The engine's breather line passes through an aluminium gear case, and a rubber hose of 19 mm bore has to be joined to the case at each end of that passage. Design the connector: two a unit, 8,000 a year.

The case offers a plain hole, 19.0 mm in diameter and 12 deep, where it steps down to a 15 mm way. There is no room round it for a flange or screws. The joint must stay tight from -30 to 120 °C against oily vapour at nearly no pressure, hold while a hose is pulled off, and not narrow the passage.

With only a plain hole to hold on to, a press fit is the simplest joint: no thread, no sealant. The stub is turned in one piece from 6061-T6 bar. Aluminium in aluminium keeps its grip, as both grow alike between -30 and 120 °C.

It is 19.07 mm in diameter, so 0.07 tight, and goes in 12 mm to the step. The inner end tapers to 18 mm over 1.5 mm, to start it straight. The bore is 15 mm, the same as the way behind it, which leaves a 2 mm wall.

Outside it stands 15 mm proud. The hose slides over a tip of 17 mm and a bead of 21, then settles on the plain 19 mm part behind the bead, where there is 7.5 mm for a clip.

The part in OpenSCAD (millimetres):

```openscad
// Hose stub.

$fn = 96;

stub_d = 19;
stub_in = 12;
stub_bore = 15;
stub_outside = [
    [stub_d / 2 - 0.5, -stub_in],
    [stub_d / 2 + 0.035, 1.5 - stub_in],
    [stub_d / 2 + 0.035, 7.5],
    [10.5, 9],
    [10.5, 10.5],
    [8.5, 15]
];
outline = concat(
    [[stub_bore / 2, -stub_in]],
    stub_outside,
    [[stub_bore / 2, stub_outside[len(stub_outside) - 1][1]]]
);

rotate_extrude()
    polygon(outline);
```
